Please design the rear cover of a servo motor. It keeps splashing water off an encoder and carries the encoder's connector. Take the joint face as datum and the motor's axis as centre.

The cover closes against a flat plate, 115 mm wide, that reaches from 57.5 mm below the axis to 93 mm above it, with 15.5 mm bevels at the top and 15 mm radii below. A flat gasket lies between. Fixing points are M4: two at 48.5 mm to each side and 48.5 mm below, two at 30 mm to each side and 86 mm above. Their screws go in from behind.

The encoder is 58 mm in diameter and reaches 41.2 mm past the joint. The connector points up, centred 25.2 mm from the joint. Its 31.75 mm thread passes the roof from inside; its flange is 38 mm square, with M3 screws on a 29.4 mm square.

We need 5,000 a year.

A deep shell with a stepped back and columns, 5,000 times a year, is a job for die casting: A380, walls of 3.2 mm, and 1.2° of draft away from the joint.

The connector's flange reaches 44.2 mm from the joint. The upper part is therefore 49 mm deep outside and 45.8 mm inside, which leaves 1.6 mm. Lower down the hood is 54.5 mm deep and clears the encoder by 10 mm.

The lower screws sit at the corners, so I notch the shell there and leave a 5 mm lip under their heads; short screws do. The upper ones lie inside the outline. They run the full depth through cored columns, which keep the screw holes apart from the sealed room.

After casting, the joint face is milled flat for the gasket. The 32.2 mm connector hole and its four 3.4 mm screw holes are cut square to the sloping roof, so that the connector's gasket seats evenly.

The part in CadQuery (millimetres):

```python
"""Encoder hood."""

import math
import cadquery as cq

BODY, BODY_R = 115, 15
STOCK = 0.6  # machining stock on the die castings
SQUEEZED = 0.8
CLEAR = {2: 2.4, 2.5: 2.9, 3: 3.4, 4: 4.5, 5: 5.5}
FRONT_L = 46
TUBE_X, TUBE_L = FRONT_L, 194
REAR_X, REAR_L = TUBE_X + TUBE_L, 63
REAR_SCREW_PITCH = 97
ADAPTER_X = REAR_X + REAR_L + SQUEEZED
ADAPTER_T = 10.2
HOOD_TOP, HOOD_BEVEL = 93, 15.5
ENCODER_X = ADAPTER_X + ADAPTER_T
HOOD_X, HOOD_L, HOOD_UPPER_L, HOOD_STEP = ENCODER_X + SQUEEZED, 54.5, 49, 48
HOOD_WALL, HOOD_DRAFT, HOOD_LIP = 3.2, 1.2, 5
NOTCH_X, NOTCH_Y, NOTCH_BEVEL = 40, -32, 12
HOOD_SCREW = (30, 86)
MS_X = 340
MS_PITCH = 29.4
MS_HOLE = 32.2


def hood_section(z, wall=0):
    """The hood at z, or with a wall the room in it; the lower corners are notched for the screws."""
    less = wall + z * math.tan(math.radians(HOOD_DRAFT))
    half, mitre = BODY / 2, less * math.tan(math.radians(22.5))
    side = [
        (NOTCH_X - NOTCH_BEVEL - mitre, less - half),
        (NOTCH_X - less, NOTCH_BEVEL - half + mitre),
        (NOTCH_X - less, NOTCH_Y + less),
        (half - less, NOTCH_Y + less),
        (half - less, HOOD_TOP - HOOD_BEVEL - mitre),
        (half - HOOD_BEVEL - mitre, HOOD_TOP - less),
    ]
    points = side + [(-x, y) for x, y in side[::-1]]
    section = cq.Sketch().polygon(points + points[:1]).vertices().fillet(2)
    return section.moved(cq.Location((0, 0, z)))


LOWER_SCREWS = [(side * REAR_SCREW_PITCH / 2, -REAR_SCREW_PITCH / 2) for side in (-1, 1)]
HOOD_SCREWS = [(side * HOOD_SCREW[0], HOOD_SCREW[1]) for side in (-1, 1)]
MS_SEAT = cq.Location((0, HOOD_TOP, 0), (1, 0, 0), HOOD_DRAFT) * cq.Location(
    (0, 0, MS_X - HOOD_X), (1, 0, 0), -90
)  # on the hood's roof


def step(wall):
    return (
        cq.Workplane("YZ")
        .polyline([
            (HOOD_STEP + 0.5 - wall, HOOD_UPPER_L - wall),
            (BODY, HOOD_UPPER_L - wall),
            (BODY, HOOD_L + 1 - wall),
            (HOOD_STEP - 0.5 - wall, HOOD_L + 1 - wall),
        ])
        .close()
        .extrude(BODY, both=True)
    )


room = (
    cq.Workplane("XY")
    .placeSketch(hood_section(-STOCK, HOOD_WALL), hood_section(HOOD_L - HOOD_WALL, HOOD_WALL))
    .loft()
    .cut(step(HOOD_WALL))
)
for x, y in HOOD_SCREWS:
    # columns round the long screws
    room = room.cut(cq.Solid.makeCone(6.2, 7, HOOD_L, cq.Vector(x, y, -STOCK)))
ceilings = (HOOD_L - HOOD_WALL, HOOD_UPPER_L - HOOD_WALL)
room = room.edges().filter(lambda e: any(abs(e.Center().z - z) < 1e-4 for z in ceilings)).fillet(1)

lip = (
    cq.Workplane("XY", origin=(0, 0, -STOCK))
    .placeSketch(cq.Sketch().rect(BODY - 0.2, BODY - 0.2).vertices().fillet(BODY_R))
    .extrude(HOOD_LIP + STOCK, taper=2)
)

hood = (
    cq.Workplane("XY")
    .placeSketch(hood_section(-STOCK), hood_section(HOOD_L))
    .loft()
    .cut(step(0))
    .union(lip)
    .cut(room)
)
for x, y in HOOD_SCREWS:
    hood = hood.cut(cq.Solid.makeCone(4, 2.5, HOOD_UPPER_L + STOCK, cq.Vector(x, y, -STOCK)))

# the stock is machined off the joint face
hood = hood.cut(cq.Workplane("XY").rect(2 * BODY, 2 * BODY).extrude(-2 * STOCK))
hood = hood.cut(cq.Workplane("XY").pushPoints(LOWER_SCREWS).circle(CLEAR[4] / 2).extrude(HOOD_LIP))
hood = hood.cut(
    cq.Workplane(cq.Plane(MS_SEAT))
    .circle(MS_HOLE / 2)
    .rarray(MS_PITCH, MS_PITCH, 2, 2)
    .circle(CLEAR[3] / 2)
    .extrude(HOOD_WALL + 1, both=True)
)

result = hood
```
